- Turns the upper body of a 2.3 t machine on its slewing ring.
- Ring: 60 inner teeth, module 6, 20°, profile shift +0.4, hardened, 55 mm high. The centre distance is 135 mm.
- Motor shaft: ISO 14 spline 8 × 42 × 48, 54 mm long, with a shoulder above and an M12 thread in its end for a retaining cap.
- Torque: up to 1,400 Nm either way, with shocks when the arm is stopped.
- Speed: 24 rpm.
- Backlash is wanted, as the housing's bores set the centre distance without adjustment.
- Greased by a pump; some dust gets in.
- 150 a year.

The centre distance settles the tooth count: 135 = 6 × (60 − z) / 2 gives 15. With the ring's own shift of +0.4 the distance stays true, and a 15-tooth wheel escapes undercutting.

At 45 mm radius 1,400 Nm is 31 kN. Over 53 mm of meshing width and module 6 that is 98 MPa, which the tooth's form raises to about 250 at the root. So I choose 42CrMo4 with induction-hardened teeth and 2.4 mm root fillets. Both wheels' teeth are thinned by 0.3 mm for backlash.

The body is 54 mm high, the full length of the spline, and held between shoulder and cap. The eight splines bear 1,400,000 / (8 × 3 × 54 × 22.5) = 48 MPa, and 16 mm of metal remains between them and the tooth roots. It is turned, broached and hobbed; after hardening the bore is ground.

The part in CadQuery (millimetres):

```python
"""Slew pinion."""

import math
import cadquery as cq


def polar(radius, angle):
    return radius * math.cos(math.radians(angle)), radius * math.sin(math.radians(angle))


MODULE = 6
PINION_TEETH = 15
TOOTH_SHIFT = 0.4
PINION_H = 54
BACKLASH = 0.3
ROOT_R = 2.4
SPLINES, SLEW_SHAFT, SPLINE_D, SPLINE_W = 8, 42, 48, 8  # ISO 14


def gear(teeth, inward, outward, thinner):
    """A profile-shifted involute wheel, 20 degrees, with a tooth on +x. Its teeth reach this many modules inward and outward."""
    pitch, angle = MODULE * teeth / 2, math.radians(20)
    base, thick = pitch * math.cos(angle), MODULE * (math.pi / 2 + 2 * TOOTH_SHIFT * math.tan(angle)) - thinner
    inner, outer = pitch + MODULE * (TOOTH_SHIFT - inward), pitch + MODULE * (TOOTH_SHIFT + outward)

    def flank_at(r, k, side):
        roll = math.acos(min(base / r, 1))
        half = thick / (2 * pitch) + math.tan(angle) - angle - math.tan(roll) + roll
        return polar(r, 360 * k / teeth + side * math.degrees(half))

    start = max(base, inner)

    def flank(share, k, side):
        return flank_at(start + share * (outer - start), k, side)

    profile = cq.Workplane("XY").moveTo(*flank_at(inner, 0, -1))
    for k in range(teeth):
        if start > inner:
            profile = profile.lineTo(*flank_at(start, k, -1))
        profile = (
            profile
            .threePointArc(flank(0.08, k, -1), flank(0.3, k, -1))
            .threePointArc(flank(0.62, k, -1), flank(1, k, -1))
            .threePointArc(polar(outer, 360 * k / teeth), flank(1, k, 1))
            .threePointArc(flank(0.62, k, 1), flank(0.3, k, 1))
            .threePointArc(flank(0.08, k, 1), flank(0, k, 1))
        )
        if start > inner:
            profile = profile.lineTo(*flank_at(inner, k, 1))
        if k < teeth - 1:
            profile = profile.lineTo(*flank_at(inner, k + 1, -1))
    return profile.close()


def splines():
    """Corners of the splined section."""
    half = SPLINE_W / 2
    spline = [(SLEW_SHAFT / 2 - 1, -half), (SPLINE_D / 2, -half), (SPLINE_D / 2, half), (SLEW_SHAFT / 2 - 1, half)]
    return [
        polar(math.hypot(x, y), math.degrees(math.atan2(y, x)) + 360 * k / SPLINES)
        for k in range(SPLINES)
        for x, y in spline
    ]


root = MODULE * (PINION_TEETH / 2 + TOOTH_SHIFT - 1.25)
pinion = (
    gear(PINION_TEETH, 1.25, 1, BACKLASH)
    .extrude(PINION_H)
    .edges("|Z")
    .filter(lambda edge: math.hypot(edge.Center().x, edge.Center().y) < root + 1)
    .fillet(ROOT_R)
    .cut(cq.Workplane("XY").circle(SLEW_SHAFT / 2).extrude(PINION_H))
    .cut(cq.Workplane("XY").polyline(splines()).close().extrude(PINION_H))
)

result = pinion
```
